Guests open crown-capped bottles on the corner post of a patio cooler cart. Design the opener; 20,000 a year, outdoors, on show against black paint.

Datum: the upper of two M6 bolts on the post's centre line; the other is 60 mm below. The post's face is 60 mm wide, and you may overhang it by 10 mm a side. A moulding passes 12 mm above the datum. Stand out no more than 40 mm.

The cap is 32 mm across its skirt and about 6 mm high. The bottle comes in from the front and is pushed down, with perhaps 50 N at 150 mm from the post. The loosened cap must drop straight into a box whose rear edge is 112 mm below the datum and whose front edge, 60 mm out, is 134 mm below. The glass mustn't strike that box before the cap is off.

A hood with a hooked lip, a bearing point behind it and two bolt seats make a shape for die casting, so it is zinc with walls around 3 mm, nickel plated. It parts at its flat back, and everything drafts from there.

The lip lies 36 mm below the upper bolt. Behind it the mouth is 36 to 38 mm wide, for the 32 mm cap. A straight tooth, 10 mm wide, hooks the middle of the skirt, while the cap's top bears on a dome 13.5 mm high, centred 8 mm below the lip. The 10 mm between tooth and dome let the cap in. The bottle bites a little below level, which leaves it swing before it reaches the box; that wants trying with real bottles.

Pushing gives 7.5 Nm, about 100 N on the upper bolt. Its tab ends 2.5 mm under the moulding. The lower bolt sits in a dished seat, and below the lip the front is open, so the cap falls free.

The part in FreeCAD (millimetres):

```python
"""Bottle opener. y = 0 is the lip that hooks the cap, z = 0 the back."""

import math

import FreeCAD as App
import Part
from FreeCAD import Vector

M6_HOLE = 6.6
OPENER_BOLTS = (36, -24)
HOOD_R, HOOD_BACK, HOOD_H, OPENER_T, SEAT_D, SEAT_DROP, TAB_D = 36, 4, 26, 3, 44, 14, 17
DOME_R, DOME_DROP, DOME_H, TOOTH_W, TOOTH_PROUD = 10, 8, 13.5, 10, 1.5  # a crown cap bites 16 degrees below level


def hood_form(outline):
    """A body turned about an upright axis that lies behind the opener's back."""
    section = Part.Face(Part.makePolygon([Vector(x, y, -HOOD_BACK) for x, y in outline + outline[:1]]))
    body = section.revolve(Vector(0, 0, -HOOD_BACK), Vector(0, 1, 0), 360)
    rim = max(body.Edges, key=lambda e: e.Length)
    front = Part.makeBox(4 * HOOD_R, 4 * HOOD_R, 2 * HOOD_R, Vector(-2 * HOOD_R, -2 * HOOD_R, 0))
    return body.makeFillet(4, [rim]).common(front)


def opener_hollows():
    """The mouth behind the lip, which takes a 32 mm crown cap, a pocket in each wing, and the back of the dome."""
    r, t = HOOD_R, OPENER_T
    lip = r - 2 * t - 1
    inside = [(0, -2), (lip, -2), (lip, 2), (r - t - 1.5, 3.5), (r - t, 13), (HOOD_BACK, HOOD_H - t), (0, HOOD_H - t)]
    flare = 2 * (2 * t) * math.tan(math.radians(20))

    # a straight tooth hooks the middle of the cap's skirt
    tooth_z = lip - HOOD_BACK - TOOTH_PROUD
    tooth_ends = [
        Part.makePlane(w, h, Vector(-w / 2, -h / 2, z)).OuterWire
        for w, h, z in [(TOOTH_W, 5, tooth_z), (TOOTH_W + flare, 5 + flare, tooth_z + 2 * t)]
    ]
    tooth = Part.makeLoft(tooth_ends, True, True)

    dome_back = Part.makeCone(DOME_R - t - 1.5, 4, DOME_H - t - 1, Vector(0, -DOME_DROP, 0))

    # the wedge narrows along its y, which is then turned to z
    half_w, length = SEAT_D / 2 - t, 2 * HOOD_H
    draft = r * math.tan(math.radians(2))
    pocket = Part.makeWedge(
        -half_w, 0, -length, draft - length, draft - half_w,
        half_w, r, 0, -draft, half_w - draft,
    )
    pocket.rotate(Vector(0, 0, 0), Vector(1, 0, 0), 90)
    pitch = SEAT_D - t
    pockets = Part.makeCompound([pocket.translated(Vector(x, -0.5, 0)) for x in (-pitch, 0, pitch)])
    return pockets.common(hood_form(inside)).cut(tooth).fuse(dome_back)


def seat_form(r, y, end, height, taper, z=0):
    """A half circle below, with straight sides up to y = end."""
    top_r = r - height * math.tan(math.radians(taper))
    round_end = Part.makeCone(r, top_r, height, Vector(0, y, z), Vector(0, 0, 1), 180)
    round_end.rotate(Vector(0, y, z), Vector(0, 0, 1), 180)
    corners = [(-r, z), (r, z), (top_r, z + height), (-top_r, z + height), (-r, z)]
    profile = Part.Face(Part.makePolygon([Vector(px, y, pz) for px, pz in corners]))
    return round_end.fuse(profile.extrude(Vector(0, end - y, 0))).removeSplitter()


# the seat
seat = seat_form(SEAT_D / 2, -SEAT_DROP, 4, OPENER_T + 5, 3)
recess_r = SEAT_D / 2 - OPENER_T
recess = seat_form(
    recess_r - 5 * math.tan(math.radians(20)), -SEAT_DROP, SEAT_D - SEAT_DROP, 5, -20, OPENER_T
)

# the cap's top bears on this dome
dome = Part.makeCone(DOME_R, DOME_R - DOME_H * math.tan(math.radians(2)), DOME_H, Vector(0, -DOME_DROP, 0))
dome_rim = max(dome.Edges, key=lambda e: e.CenterOfMass.z)
dome = dome.makeFillet(DOME_R - 1, [dome_rim])

# the upper tab
tab_y = HOOD_H + 6
half_tab = seat_form(TAB_D / 2, tab_y - (OPENER_BOLTS[0] + 1 - tab_y), tab_y, OPENER_T, 5)
tab = half_tab.fuse(half_tab.mirror(Vector(0, tab_y, 0), Vector(0, 1, 0))).removeSplitter()

hood = hood_form([(0, 0), (HOOD_R - 2, 1.5), (HOOD_R, 15), (HOOD_BACK, HOOD_H), (0, HOOD_H)])
bolt_holes = [Part.makeCylinder(M6_HOLE / 2, 2 * HOOD_H, Vector(0, y, -HOOD_H)) for y in OPENER_BOLTS]

opener = seat.cut(recess).fuse(dome).fuse(tab).fuse(hood).cut(opener_hollows()).cut(bolt_holes)

result = opener.removeSplitter()
Part.show(result)
```
